Needed: a cross member for each end of a lifting work platform, 200 a year.
- It joins two corner posts, 35 mm square, whose inner faces are 343 mm apart and whose feet are at height 552 mm.
- The floor tray, 2.5 mm thick with its underside at height 612, butts against its inner face.
- At the far end a 2.5 mm toe board stands on it, 10 mm out from the tray's end. The walking surface is at 618.5 and the beam may not rise above it.
- The posts carry a guard hoop. A person may push on it with 500 N in any level direction, 1,168 mm above the beam's middle, without lasting bend.
- Outdoor-like damp.

The push reaches this beam in two ways. Across the platform it bends the beam; outward, along the platform, it twists it. Twist rules out an open channel, so I use a closed hollow section, 60 x 30 x 2.5, in S355.

- Upright, its top is at 617 mm, just under the walking surface, and its foot stays 5 mm above the posts' feet.
- Bending: 500 x 1,168 / 2 = 292 N m at each end, over 6,100 mm³, gives 48 MPa.
- Twist, if it took the whole 584 N m: 584,000 / (2 x 1,581 x 2.5) = 74 MPa in shear.
- The 30 mm width lets the toe board stand a third of the way across, with room for a weld.

It is a plain sawn length of 343 mm. The posts close its ends once it is welded to them all round, so it needs no caps. Its inner face is flush with the posts' faces toward the floor, where their corners are rounded to 4 mm. That wall therefore stands 0.3 to 4 mm off each post, and the weld must fill this gap to keep the damp out and carry the twist.

The part in build123d (millimetres):

```python
"""End beam, drawn about its own middle, which sits at height 587. X runs across the platform and Z up."""

from functools import cache
from build123d import *

POST = (35, 35, 2.5)
POST_X = 189
POST_IN = POST_X - POST[0] / 2
END_BEAM = (30, 60, 2.5)
CUT = Mode.SUBTRACT
X = Vector(1, 0, 0)


def both(half):
    return (-half, half)


def box_radius(wall):
    return 1.6 * wall


def box_section(width, height, wall):
    """EN 10219 hollow section."""
    with BuildSketch() as sketch:
        RectangleRounded(width, height, box_radius(wall))
        RectangleRounded(width - 2 * wall, height - 2 * wall, box_radius(wall) - wall, mode=CUT)
    return sketch.sketch


def across_axis(axis):
    return Plane.YZ if axis.X else Plane.XZ if axis.Y else Plane.XY


def pad(axis, sketch, span, mode=Mode.ADD):
    """Extrudes a sketch between two stations of an axis. Its coordinates are (y, z) along X, (x, z) along Y, (x, y) along Z."""
    extrude(Pos(axis * min(span)) * (across_axis(axis) * sketch), abs(span[1] - span[0]), dir=axis, mode=mode)


@cache
def make_end_beam():
    with BuildPart() as beam:
        pad(X, box_section(*END_BEAM), both(POST_IN))
    return beam.part


result = make_end_beam()
```
